A caged indoor quadcopter needs a propeller that turns clockwise seen from above, pushed straight onto its motor. Heights are from the motor's flat top face, radii from the shaft.

- Shaft nose: 1.5 mm diameter, 6 mm high. The motor's top is 18.4 mm across and has two M2 threads, 2 mm deep, 4.5 mm either side of the shaft. Four 3.2 mm cooling holes lie on the same circle, 60° to either side of each thread.
- At least 1.6 N of thrust at 38,000 rpm, for no more than 12 mN m.
- The neighbouring shafts, with propellers of the same diameter, are 74.2 mm away.
- The cage's inside is a sphere of 92 mm radius, centred 52.5 mm to one side and 13 mm below the face. Keep at least 5 mm from it.
- Blades will sometimes strike things and should bend before they snap.
- Dry halls at room temperature; 40,000 a year.

With the cage 5 mm clear, a standard 2.5 inch size fits: 63.5 mm over the tips, 10.7 mm from the neighbours' blades. Three blades at about 2 inches' pitch should give 1.8 N for 12 mN m, an estimate to be tested on a thrust stand.

I mould it in PA6, which bends in a strike and flows into thin sections. Measured square to their faces, the blades taper from about 1.15 mm at the root to 0.7 mm at the tip, with edges of 0.4 to 0.5 mm and a slight camber.

The hub is 15.4 mm across and 7 mm high. Solid, it would cool slowly and sink, so I core it to 1.3 mm walls and 1.2 mm ribs. Its 2 mm floor lets an M2 × 4 screw just fill the motor's 2 mm thread, and two 4.1 mm wells take the heads. The bore narrows from 1.6 to 1.5 mm, so it leads the shaft in and then centres the hub.

The motor's four cooling holes lie under the hub, 4.5 mm from the shaft, and a closed floor would shut them all. So the four cells above them run right through, 7 mm deep, and leave over nine tenths of each hole open; the floor stays under the screw heads.

The part in build123d (millimetres):

```python
"""Clockwise propeller."""

from build123d import *

M2_CLEAR = 2.2
NOSE_D = 1.5
HUB_D, HUB_H, HUB_WALL, HUB_FLOOR, HUB_RIB, HUB_BOSS_D, HUB_EDGE = 15.4, 7, 1.3, 2, 1.2, 4, 0.3
PROP_SCREWS_R, PROP_HEAD_D, BLADES = 4.5, 4.1, 3
BLADE = [(5.6, 3, 5.9, -3.6, 1.4, 1.4), (10, 3.8, 6.4, -4.4, 1.7, 1.3), (16, 4.1, 6.5, -5.1, 2.3, 1.15), (22, 3.6, 6.3, -5.1, 3.1, 1.05),
         (26.5, 2.5, 5.9, -4.9, 3.6, 0.95), (29.7, 0.8, 5, -4.9, 3.3, 0.85), (31.3, -2.6, 3.3, -5.3, 2.5, 0.75)]  # 63.5 mm over the tips
BLADE_EDGE = 0.5  # measured upright, like the sections' thickness; square to the blade it is 0.4 to 0.5 mm, which PA6 fills over so short a way
AEROFOIL, CAMBER = [(0, 0, 0), (0.1, 0.4, 0.65), (0.35, 1, 1), (0.75, 0.65, 0.6), (1, 0, 0)], 0.03
ON_Z = (Align.CENTER, Align.CENTER, Align.MIN)
UNDER_Z = (Align.CENTER, Align.CENTER, Align.MAX)


def blade_line(row, hand, side):
    """Points from the leading to the trailing edge of one section: on its back (side 1), its face (-1) or its camber line (0)."""
    r, lead_y, lead_z, trail_y, trail_z, thick = row
    lead, trail = Vector(r, hand * lead_y, lead_z), Vector(r, hand * trail_y, trail_z)
    return [lead + (trail - lead) * back + (0, 0, CAMBER * (trail - lead).length * arch + side * (BLADE_EDGE + (thick - BLADE_EDGE) * full) / 2)
            for back, arch, full in AEROFOIL]


def blade_section(row, hand):
    back, face = blade_line(row, hand, 1), blade_line(row, hand, -1)[::-1]
    lead, *_, trail = blade_line(row, hand, 0)
    with BuildLine() as section:
        Spline(*back)
        Line(back[-1], face[0])
        Spline(*face)
        ThreePointArc(face[-1], lead + (lead - trail).normalized() * BLADE_EDGE / 3, back[0])
    return section.wire()


hand = -1

blade = Solid.make_loft([blade_section(row, hand) for row in BLADE])
with BuildPart() as prop:
    Cone(HUB_D / 2, HUB_D / 2 - 0.08, HUB_H, align=ON_Z, rotation=(0, 0, 60))
    fillet(prop.edges().sort_by(Axis.Z)[-1], HUB_EDGE)
    with PolarLocations(0, BLADES):
        add(blade)
    with BuildSketch(Plane.XY.offset(HUB_H)) as cells:
        Circle(HUB_D / 2 - HUB_WALL)
        Circle(HUB_BOSS_D / 2, mode=Mode.SUBTRACT)
        for angle in (30, 90, 150):
            Rectangle(HUB_D, HUB_RIB, rotation=angle, mode=Mode.SUBTRACT)
        with Locations((PROP_SCREWS_R, 0), (-PROP_SCREWS_R, 0)):
            Circle(PROP_HEAD_D / 2 + HUB_RIB, mode=Mode.SUBTRACT)
    extrude([f.fillet_2d(0.3, f.vertices()) for f in cells.sketch.faces() if abs(f.center().Y) > HUB_D / 5], amount=-HUB_H, taper=1, mode=Mode.SUBTRACT)  # right through, to the motor's cooling holes
    with Locations((PROP_SCREWS_R, 0, HUB_FLOOR), (-PROP_SCREWS_R, 0, HUB_FLOOR)):
        Cone(PROP_HEAD_D / 2, PROP_HEAD_D / 2 + 0.06, HUB_H - HUB_FLOOR, align=ON_Z, mode=Mode.SUBTRACT)
        Cylinder(M2_CLEAR / 2, HUB_FLOOR, align=UNDER_Z, mode=Mode.SUBTRACT)
    Cone(NOSE_D / 2 + 0.05, NOSE_D / 2, HUB_H, align=ON_Z, mode=Mode.SUBTRACT)  # the bore's taper leads the shaft in and centres the hub

result = prop.part
```
